A hollow-shaft encoder is clamped to the tail of a servo motor's shaft. Its body must not turn, yet it has to follow the shaft's small movements lengthwise. This part links body and motor; 12,000 are needed a year.

Measured from the motor's rear wall and the shaft axis:
- The wall has two M3 threads, 55 mm apart.
- The encoder's mounting face is 5.3 mm from the wall, with two M3 threads 30 mm apart, on a line square to the first.
- A turning hub of 15.2 mm diameter passes through the middle.
- Lengthwise movement up to 0.8 mm toward or away from the wall.
- Within 46 mm diameter the wall is recessed 0.8 mm, which gives the link room to move toward it.
- At assembly the encoder must be trimmed by 10° each way, then locked.
- Round space 66 mm in diameter.
- Warm, dry, and closed in; speed up to 5000 rpm.

Stiff one way and soft the other calls for a flat spring. It is 0.2 mm stainless 301 strip, blanked and bent. Its two arms are 16 mm wide, so an arm's section is (16 / 0.2)² = 6,400 times stiffer against turning than against movement along the shaft.

The arms step down 5.3 mm from the encoder's face to the wall, bending at 15 mm from the axis, and end at a span of 63 mm, inside the 66 mm space. The middle widens to 37 mm to reach the encoder's screws and has a 19 mm hole, 1.9 mm clear of the turning hub.

The trim is in the feet: curved slots 3.4 mm wide on the 55 mm circle let each M3 screw travel 10° either way. At the slot's end 1.5 mm of arm is left beside it. The encoder's own screws pass through plain 3.4 mm holes.

The part in CadQuery (millimetres):

```python
"""Tether. Stiff against turning, soft along the shaft; the slots give the encoder its alignment."""

import math

import cadquery as cq

ENCODER_NECK = 5.3
ENCODER_DECK = 13
ENCODER_SCREWS = 30
TETHER_T, TETHER_BEND, TETHER_CIRCLE, TETHER_SPAN, TETHER_ARM = 0.2, 1.2, 55, 63, 16
TETHER_STEP, TETHER_PLATE, TETHER_HOLE, TETHER_SWING, TETHER_SLOT = 15, 37, 19, 20, 3.4


def outline(corners):
    """A closed sketch through corners (x, y) or (x, y, radius)."""
    points = [corner[:2] for corner in corners]
    sketch = cq.Sketch().polygon(points + points[:1])
    for x, y, radius in (corner for corner in corners if len(corner) == 3):
        sketch = sketch.reset().vertices(cq.selectors.NearestToPointSelector((x, y, 0))).fillet(radius)
    return sketch.reset()


def both_sides(corners):
    """The corners of a right half, followed by those of the left."""
    return corners + [(-x, *rest) for x, *rest in reversed(corners)]


def tether_plate(reach):
    """The tether's outline, with arms that end at reach."""
    root, arm, ear = TETHER_STEP - 3.5, TETHER_ARM / 2, TETHER_PLATE / 2
    return both_sides([(3.5, -ear, 3), (root, -arm, 1.5), (reach, -arm, 2), (reach, arm, 2), (root, arm, 1.5), (3.5, ear, 3)])


def polar(radius, angle):
    """The point at radius and angle, in degrees."""
    return radius * math.cos(math.radians(angle)), radius * math.sin(math.radians(angle))


inner, outer, edge = TETHER_BEND, TETHER_BEND + TETHER_T, TETHER_SPAN / 2
side_view = both_sides([(TETHER_STEP - TETHER_T, ENCODER_NECK - TETHER_T, inner), (TETHER_STEP - TETHER_T, 0, outer), (edge, 0),
                        (edge, TETHER_T), (TETHER_STEP, TETHER_T, inner), (TETHER_STEP, ENCODER_NECK, outer)])
strip = cq.Workplane("XZ").placeSketch(outline(side_view)).extrude(TETHER_PLATE, both=True)
plate = cq.Workplane("XY").placeSketch(outline(tether_plate(edge))).extrude(ENCODER_DECK, both=True)

holes = (
    cq.Workplane("XY")
    .circle(TETHER_HOLE / 2)
    .polarArray(ENCODER_SCREWS / 2, 90, 360, 2)
    .circle(TETHER_SLOT / 2)
    .extrude(ENCODER_DECK)
)

near, far, swing = (TETHER_CIRCLE - TETHER_SLOT) / 2, (TETHER_CIRCLE + TETHER_SLOT) / 2, TETHER_SWING / 2
slot = (
    cq.Workplane("XY")
    .moveTo(*polar(near, -swing))
    .threePointArc(polar(near, 0), polar(near, swing))
    .threePointArc(
        tuple(a + b for a, b in zip(polar(TETHER_CIRCLE / 2, swing), polar(TETHER_SLOT / 2, swing + 90))),
        polar(far, swing),
    )
    .threePointArc(polar(far, 0), polar(far, -swing))
    .threePointArc(
        tuple(a + b for a, b in zip(polar(TETHER_CIRCLE / 2, -swing), polar(TETHER_SLOT / 2, -swing - 90))),
        polar(near, -swing),
    )
    .close()
    .extrude(TETHER_T)
)

tether = strip.intersect(plate).cut(holes).cut(slot).cut(slot.mirror("YZ"))

result = tether
```
